This part closes the front of a servo motor and bolts it to a machine. Measured rearward from its mounting face, it offers a 130 mm square flange with four M8 clearance holes on a 145 mm circle and a 110 h7 pilot standing 3 mm forward, holds a 30 x 62 x 16 bearing from 7 to 23 mm with a 30 x 45 x 7 shaft seal in front of it, and meets a square aluminium frame, bored 116 mm, at 15.5 mm; three M6 screws, each with a 14 x 1.5 mm sealing washer under its head, on a 70 mm circle at 90, 210 and 330 degrees pass from the front into a clamp ring behind the bearing, and four M5 bolts arrive from behind on a 134 mm circle at 30, 120, 210 and 300 degrees. Angles run anticlockwise from the right, seen from behind with the motor upright. It carries 1,500 N across the bearing, 490 N along it and 21.6 N m, must keep out water jets, and is needed 12,000 times a year.

The bracket must hold the bearing true to the pilot and carry its load into a stiff flange. I cast it in A356 in a gravity die, which suits a flange 12 mm thick, then turn the fits.

The back is cored out to a 6 mm web, with six ribs between the bearing hub and the spigot. The hub is 71 mm across, which leaves 4.5 mm round the 62 mm seat, but only 0.8 mm beside each of the three 6.4 mm screw holes. Drill those holes before the seat is finish-turned, so that the thin wall doesn't spoil its roundness. The seat ends at 21.3 mm, so the bearing stands 1.7 mm proud and the clamp ring presses on it, not on the hub.

The spigot is 0.03 mm smaller than the frame's bore and carries an O-ring groove. The M6 heads sink into 15 mm counterbores within a 90 mm recess, clear of the machine. The M5 threads run through the full 15.5 mm edge. Two more holes at 60 and 240 degrees take jacking screws, which push the frame off.

The model, in build123d:

```python
"""Front bracket."""

import math
from build123d import *

HALF = 65  # half of the square
CLEAR = {3: 3.4, 4: 4.5, 5: 5.5, 6: 6.4}  # clearance holes
LEAD_IN = 0.5  # chamfer at the mouth of a fit
DRAFT = 1.5  # degrees; the core, bosses and ribs lean by twice this
FLANGE_T, FLANGE_CLIP_D, FLANGE_CORNER_R, FLANGE_DRAFT, FLANGE_EDGE = 12, 165, 5, 3, 0.6
MOUNT_CIRCLE, MOUNT_D = 145, 9
PILOT_D, PILOT_H = 110, 3
RECESS_D, RECESS_AT = 90, -2.5
NECK_INSET = 0.8
FACE_SCREW_CIRCLE, FACE_SCREW_ANGLES, COUNTERBORE_D, COUNTERBORE_AT = 70, (90, 210, 330), 15, 5.2
BOLT_CIRCLE, BOLT_ANGLES, JACK_ANGLES, BOLT_SINK_D = 134, (30, 120, 210, 300), (60, 240), 5.8
SEAL_OD = 45
SEAL_LIP_D, SEAL_LIP_AT, SEAL_LIP_T = 41, 4.8, 1.2
FRONT_WEB_AT, FRONT_HUB_D, FRONT_HUB_END, FRONT_RELIEF_D = 3.5, 71, 21.3, 49
FRONT_BOSS_D, FRONT_CUP_D, FRONT_CUP_END, FRONT_RIB_T, FRONT_RIB_END = 12, 21, 9, 3, 14
FRAME_AT = 15.5
NOTCH, NOTCH_R, EDGE_R = 42.5, 11, 2.5
SIDE_FALL, SIDE_CROWN_R = 1.8, 100  # the two sides fall away, as the frame's do beyond its grooves
GROOVE_W, GROOVE_DEEP, GROOVE_R = 3, 1.4, 0.5
TOP_GROOVES, SIDE_GROOVES = (24.5, 30.5, 36.5), (20.5, 26.5)
FRONT_BORE_D = 116
SPIGOT_L, SPIGOT_WALL, SPIGOT_PLAY = 5, 2.75, 0.03
RING_GROOVE_DEEP = 1.15
RING_GROOVE_W = 2.15
RING_GROOVE_FROM = 1.5
FRONT_BEARING, FRONT_BEARING_AT = (30, 62, 16), 7  # 6206, C 20.3 kN: 20,000 h under 980 N at the shaft's tip


def slope(degrees):
    return math.tan(math.radians(degrees))


def polar(r, degrees):
    return r * math.cos(math.radians(degrees)), r * math.sin(math.radians(degrees))


def spun(point, degrees):
    c, s = polar(1, degrees)
    return point[0] * c - point[1] * s, point[0] * s + point[1] * c


def on_circle(d, angles, z=0):
    return [(*polar(d / 2, a), z) for a in angles]


def outline(corners, plane=Plane.XY):
    """A sketch through corners (x, y) or (x, y, radius)."""
    with BuildSketch(plane) as sketch:
        with BuildLine():
            Polyline(*[c[:2] for c in corners], close=True)
        make_face()
        for radius in {c[2] for c in corners if len(c) > 2}:
            spots = [c[:2] for c in corners if c[2:] == (radius,)]
            fillet([v for v in sketch.vertices() if any(math.dist((v.X, v.Y), s) < 1e-4 for s in spots)], radius)
    return sketch.sketch


def half_section(corners):
    """The half section (radius, z) of a round feature, to revolve about z."""
    return outline(corners, Plane.XZ)


def discs(places, d):
    """Circles at places (x, y, z), to extrude."""
    with BuildSketch(Plane.XY.offset(places[0][2])) as sketch:
        with Locations(*[p[:2] for p in places]):
            Circle(d / 2)
    return sketch.sketch


def body_corners(inset=0, grooves=False):
    """The notched square that the bracket shares with the frame, anticlockwise."""
    half, notch = HALF - inset, NOTCH - inset

    def side(places, fall):
        corners = []
        for middle in sorted([*places, *[-p for p in places]]) if grooves else []:
            a, b = middle - GROOVE_W / 2, middle + GROOVE_W / 2
            corners += [(half, a, GROOVE_R), (half - GROOVE_DEEP, a, GROOVE_R), (half - GROOVE_DEEP, b, GROOVE_R), (half, b, GROOVE_R)]
        if fall and not grooves:
            corners = [(half, way * (places[-1] + GROOVE_W / 2), SIDE_CROWN_R) for way in (-1, 1)]
        return [(half - fall, -notch, EDGE_R - inset), *corners, (half - fall, notch, EDGE_R - inset), (notch, notch, NOTCH_R + inset)]

    return [(*spun(c, 90 * k), c[2]) for k in range(4) for c in (side(TOP_GROOVES, 0) if k % 2 else side(SIDE_GROOVES, SIDE_FALL))]


def spigot_corners(bore, face, way):
    """The outside of a spigot with its O-ring groove, from the bracket's face to its tip."""
    r, root = (bore - SPIGOT_PLAY) / 2, bore / 2 - RING_GROOVE_DEEP
    a, b = RING_GROOVE_FROM, RING_GROOVE_FROM + RING_GROOVE_W
    return [(x, face + way * z) for x, z in [(r, 0), (r, a), (root, a), (root, b), (r, b), (r, SPIGOT_L - LEAD_IN), (r - LEAD_IN, SPIGOT_L)]]


def flange_outline(z):
    with BuildSketch(Plane.XY.offset(z)) as sketch:
        Rectangle(2 * HALF, 2 * HALF)
        Circle(FLANGE_CLIP_D / 2, mode=Mode.INTERSECT)
        fillet(sketch.vertices(), FLANGE_CORNER_R)
    return sketch.sketch


PILOT_CORNERS = [(PILOT_D / 2, 0), (PILOT_D / 2, LEAD_IN - PILOT_H), (PILOT_D / 2 - LEAD_IN, -PILOT_H), (RECESS_D / 2 + 0.3, -PILOT_H), (RECESS_D / 2 - 0.2, RECESS_AT)]
SEAL_BORE_CORNERS = [(SEAL_OD / 2 + LEAD_IN, RECESS_AT), (SEAL_OD / 2, RECESS_AT + 2 * LEAD_IN), (SEAL_OD / 2, SEAL_LIP_AT), (SEAL_LIP_D / 2, SEAL_LIP_AT)]
FRONT_SEAT_CORNERS = [(FRONT_BEARING[1] / 2 + LEAD_IN, FRONT_HUB_END), (FRONT_BEARING[1] / 2, FRONT_HUB_END - LEAD_IN), (FRONT_BEARING[1] / 2, FRONT_BEARING_AT),
                      (FRONT_RELIEF_D / 2, FRONT_BEARING_AT), (FRONT_RELIEF_D / 2, SEAL_LIP_AT + SEAL_LIP_T), (SEAL_LIP_D / 2, SEAL_LIP_AT + SEAL_LIP_T)]
MOUNT_HOLES = on_circle(MOUNT_CIRCLE, range(45, 360, 90))

tip, inside = FRAME_AT + SPIGOT_L, FRONT_BORE_D / 2 - SPIGOT_WALL
lean = slope(2 * DRAFT)
with BuildPart() as bracket:
    extrude(outline(body_corners(NECK_INSET), Plane.XY.offset(FLANGE_T)), FRAME_AT - FLANGE_T)
    draft(bracket.faces().filter_by(Axis.Z, reverse=True), Plane.XY.offset(FLANGE_T), FLANGE_DRAFT)
    extrude(flange_outline(FLANGE_EDGE), FLANGE_T - FLANGE_EDGE, taper=FLANGE_DRAFT)
    extrude(flange_outline(FLANGE_EDGE), -FLANGE_EDGE, taper=45)
    revolve(half_section([(0, 0), *PILOT_CORNERS, (0, RECESS_AT)]), Axis.Z)
    revolve(half_section([(0, FRAME_AT), *spigot_corners(FRONT_BORE_D, FRAME_AT, 1), (inside, tip), (FRONT_HUB_D / 2, FRONT_HUB_END), (0, FRONT_HUB_END)]), Axis.Z)
    # the back is cored out round the bearing hub
    deep = FRONT_HUB_END - FRONT_WEB_AT
    revolve(half_section([(FRONT_HUB_D / 2, FRONT_HUB_END), (FRONT_HUB_D / 2 + deep * lean, FRONT_WEB_AT, 1.5), (inside - (tip - FRONT_WEB_AT) * lean, FRONT_WEB_AT, 1.5), (inside, tip)]), Axis.Z, mode=Mode.SUBTRACT)
    for d, end in ((FRONT_BOSS_D, FRONT_HUB_END), (FRONT_CUP_D, FRONT_CUP_END)):
        extrude(discs(on_circle(FACE_SCREW_CIRCLE, FACE_SCREW_ANGLES, end), d), FRONT_WEB_AT - end, taper=-2 * DRAFT)
    with BuildSketch(Plane.XY.offset(FRONT_WEB_AT)):
        with PolarLocations((FRONT_HUB_D / 2 + inside) / 2, 6):
            Rectangle(inside - FRONT_HUB_D / 2 + 3, FRONT_RIB_T + 1)
    extrude(amount=FRONT_RIB_END - FRONT_WEB_AT, taper=2 * DRAFT)
    revolve(half_section([(0, RECESS_AT), *SEAL_BORE_CORNERS, *FRONT_SEAT_CORNERS[::-1], (0, FRONT_HUB_END)]), Axis.Z, mode=Mode.SUBTRACT)
    extrude(discs(MOUNT_HOLES, MOUNT_D), FRAME_AT, mode=Mode.SUBTRACT)
    with Locations(*[Location(p, (180, 0, 0)) for p in on_circle(FACE_SCREW_CIRCLE, FACE_SCREW_ANGLES, RECESS_AT)]):
        CounterBoreHole(CLEAR[6] / 2, COUNTERBORE_D / 2, COUNTERBORE_AT - RECESS_AT, FRONT_HUB_END - RECESS_AT)
    with Locations(*[Location(p, (180, 0, 0)) for p in on_circle(BOLT_CIRCLE, BOLT_ANGLES + JACK_ANGLES)]):
        CounterSinkHole(5 / 2, BOLT_SINK_D / 2, FRAME_AT, 90)

result = bracket.part
```
